- One at each end of a servo rotor. It holds the core on the shaft lengthwise and offers material to cut away for balancing.
- Datum: the core's end face and the axis.
- Shaft: steel, seat Ø25.07 h6. At one end a Ø29 collar stands 8 from the core.
- Core: Ø52.6, with magnets on it from radius 24 to 27.5; they must not slide out, and their flux must not be short-circuited.
- Stator: bore Ø57.
- At the other end a bearing starts 10 from the core.
- Rotor: 1.1 kg, 3,000 rpm, about 100 °C.
- 40,000 a year.

Steel against the magnets' ends would short-circuit flux, so I choose aluminium. It is also easy to cut when balancing. The ring is round throughout and small, so it is turned from 6061 bar.

- **Bore 25 H7:** 0.036 to 0.07 mm tight on the seat. At 180 °C it grows by 0.09 mm and slides on. Aluminium outgrows steel by 0.0003 mm per kelvin here, so the loosest ring still grips above 140 °C.
- **Rim:** Ø54 and 2.5 mm thick. It covers most of the magnets' height and keeps 1.5 mm from the stator. Metal taken from it lies far out, where it corrects most.
- **Hub:** Ø32 and 8 mm long. It fills the space between core and collar, so the collar sets the core's place, and it gives the fit its length.
- Both bore ends have a 0.5 mm lead-in.

The part in CadQuery (millimetres):

```python
"""Balance ring."""

import cadquery as cq

LEAD_IN = 0.5
CORE_BORE = 25
RING_D = 54
RING_T = 2.5
RING_HUB_D = 32
RING_L = 8

bore, hub, rim = CORE_BORE / 2, RING_HUB_D / 2, RING_D / 2
ring = (
    cq.Workplane("XZ")
    .moveTo(bore + LEAD_IN, 0)
    .lineTo(rim, 0)
    .lineTo(rim, RING_T)
    .lineTo(hub + 0.8, RING_T)
    .tangentArcPoint((hub, RING_T + 0.8), relative=False)
    .lineTo(hub, RING_L)
    .lineTo(bore + LEAD_IN, RING_L)
    .lineTo(bore, RING_L - LEAD_IN)
    .lineTo(bore, LEAD_IN)
    .close()
    .revolve(360, (0, 0, 0), (0, 1, 0))
)

result = ring
```
